- Closes the hollow ends of a shovel's two grip arms against snow; 40,000 a year.
- Datum: the arm's tip, on its axis. The arm is a dished oval, 35.6 x 25.4 mm outside, with a bore of 32.2 x 22.2 mm.
- The arm's end is square on one side. From 1 mm past the axis it slopes back at 42°, blended at 8 mm radius.
- The square side has a 5 mm hole in its 1.7 mm wall, 16 mm from the tip.
- One arm slides into a close socket, so nothing may stand outside the arm's outline. A plate lies 13 mm beyond the tip.
- A lock inside that arm begins 26 mm from the tip.
- That arm is cast. Its bore has 1° of draft a side, with the size above at 6.7 mm from the tip. From 20.5 mm it narrows, to 28.5 x 21.6 mm at 24 mm.
- No working load, but knocks at -30 °C. It should go in by hand.

With no working load, a moulded PA6 cap that snaps in needs no screw or glue, and one shape fits both arms.

The outer plate follows the slanted end and is 2.8 mm thick. Its edge stays 0.2 to 0.4 mm inside the arm's outline, so it cannot catch in the socket. The middle is sunk by 1 mm, leaving a rounded rim.

A skirt about 1.6 mm thick reaches 20 mm into the bore with 0.1 to 0.3 mm of play a side, and stops 0.5 mm before the cast arm's bore narrows, well short of the lock. The slant leaves little skirt on the low side, so the barb sits on the square side. It is 4.7 mm across and 0.7 mm high, with a sloped lead-in, and stays hidden within the arm's wall.

Two slits free a tongue 7 mm wide and 17 mm long, which lets the barb bend in as the cap is pushed home.

The model, in CadQuery:

```python
"""Grip cap, in its place on the arm: z runs out along the arm's axis, the arm's tip is at z = 85 and its square side faces +x."""

import math
import cadquery as cq

SKIN = OVAL_L, OVAL_W, LOBE_X = 35.6, 25.4, 9.6
BORE = BORE_L, BORE_W, _ = 32.2, 22.2, 9  # of the arm, whose wall is 1.6 in the dishes, 1.7 at the ends and 2 in the corners
DISH, LOBE_Y = 2, 7
ARM_END = 85
SLANT, SLANT_X, SLANT_R = 42, -1, 8  # cut of the arms' ends
CAP_T, CAP_EDGE, CAP_RIM, CAP_FIELD, CAP_R = 2.8, 0.25, 3.2, 1, 1.8
SKIRT_WALL, CAP_PLAY, DRAFT = 1.6, 0.1, 0.6
CAP_SKIRT = 20
CAP_BARB_AT = 16
BARB_D = 4.7
BARB_H = 0.7
TONGUE_W = 7
TONGUE_L = 17
SLIT = 2


def sin(degrees):
    return math.sin(math.radians(degrees))


def cos(degrees):
    return math.cos(math.radians(degrees))


def tan(degrees):
    return math.tan(math.radians(degrees))


def oval(sizes, depth=0.0, dish=DISH):
    """The section that lies depth inside an oval; a negative dish crowns the long sides."""
    length, width, lobe = sizes
    r, bulge = width / 2 - LOBE_Y - depth, (length - width) / 2 + LOBE_Y - lobe
    end = 2 * math.degrees(math.atan(bulge / LOBE_Y))
    side = 90 + 2 * math.degrees(math.atan(dish / lobe))
    a, b, c = [(lobe + r * cos(t), LOBE_Y + r * sin(t)) for t in (end, (end + side) / 2, side)]
    tip, waist = length / 2 - depth, LOBE_Y + r - dish
    return (
        cq.Workplane("XY")
        .moveTo(a[0], -a[1])
        .threePointArc((tip, 0), a)
        .threePointArc(b, c)
        .threePointArc((0, waist), (-c[0], c[1]))
        .threePointArc((-b[0], b[1]), (-a[0], a[1]))
        .threePointArc((-tip, 0), (-a[0], -a[1]))
        .threePointArc((-b[0], -b[1]), (-c[0], -c[1]))
        .threePointArc((0, -waist), (c[0], -c[1]))
        .threePointArc((b[0], -b[1]), (a[0], -a[1]))
        .close()
        .val()
    )


def beyond_slant(lift=0.0, reach=30):
    """All that lies past an arm's slanted end, or past a surface lift above it."""
    x, z = SLANT_X - lift * tan(SLANT / 2), ARM_END + lift
    low = (-reach, z - (reach + x) * tan(SLANT))
    t = (SLANT_R + lift) * tan(SLANT / 2)  # from the corner to the ends of its rounding
    return (
        cq.Workplane("XZ")
        .moveTo(*low)
        .lineTo(x - t * cos(SLANT), z - t * sin(SLANT))
        .tangentArcPoint((x + t, z), relative=False)
        .lineTo(reach, z)
        .lineTo(reach, ARM_END + reach)
        .lineTo(-reach, ARM_END + reach)
        .close()
        .extrude(reach, both=True)
    )


def drafted(sizes, depth, at, start, end, draft=DRAFT):
    """An oval, depth inside those sizes at z = at, from start to end; it widens toward +z by the draft."""
    sections = [
        oval(sizes, depth - (z - at) * tan(draft)).moved(cq.Location((0, 0, z)))
        for z in (start, end)
    ]
    return cq.Workplane(obj=cq.Solid.makeLoft(sections))


def skirt(length, barb_at, floor, play):
    """The cap's skirt, hanging from z = 0, with a barbed tongue toward +x"""
    bore = BORE_L / 2
    ramp = cq.Plane(
        origin=(bore + BARB_H, 0, BARB_D / 3 - barb_at),
        xDir=(0, 1, 0),
        normal=(cos(12), 0, -sin(12)),
    )
    barb = (
        cq.Workplane("YZ", origin=(bore - 1, 0, -barb_at))
        .circle(BARB_D / 2)
        .extrude(BARB_H + 1)
        .cut(cq.Workplane(ramp).rect(4 * BARB_D, 4 * BARB_D).extrude(BARB_D))
    )
    near, far = TONGUE_W / 2, TONGUE_W / 2 + SLIT
    narrowing = TONGUE_L * tan(DRAFT)
    slits = (
        cq.Workplane("YZ")
        .polyline([
            (near, -length),
            (far, -length),
            (far - narrowing, TONGUE_L - length),
            (near + narrowing, TONGUE_L - length),
        ])
        .close()
        .extrude(OVAL_L)
        .mirror("XZ", union=True)
    )
    return (
        drafted(BORE, play, 0, -length, 0)
        .union(barb)
        .cut(drafted(BORE, play + SKIRT_WALL, -length, -length, -floor, -DRAFT))
        .cut(slits)
    )


field = drafted(SKIN, CAP_RIM, ARM_END, ARM_END - CAP_SKIRT, ARM_END + CAP_T + 1).intersect(
    beyond_slant(CAP_T - CAP_FIELD)
)
flange = (
    drafted(SKIN, CAP_EDGE, ARM_END - CAP_SKIRT / 2, ARM_END - CAP_SKIRT, ARM_END + CAP_T + 1, -DRAFT)
    .cut(beyond_slant(CAP_T))
    .edges("not |Y")
    .filter(lambda e: e.BoundingBox().zmin > ARM_END - CAP_SKIRT + 1)  # the outline of the top
    .fillet(CAP_R)
    .intersect(beyond_slant())
    .cut(field)
)
cap = (
    skirt(CAP_SKIRT, CAP_BARB_AT, 0, CAP_PLAY)
    .translate((0, 0, ARM_END))
    .cut(beyond_slant())
    .union(flange)
)

result = cap
```
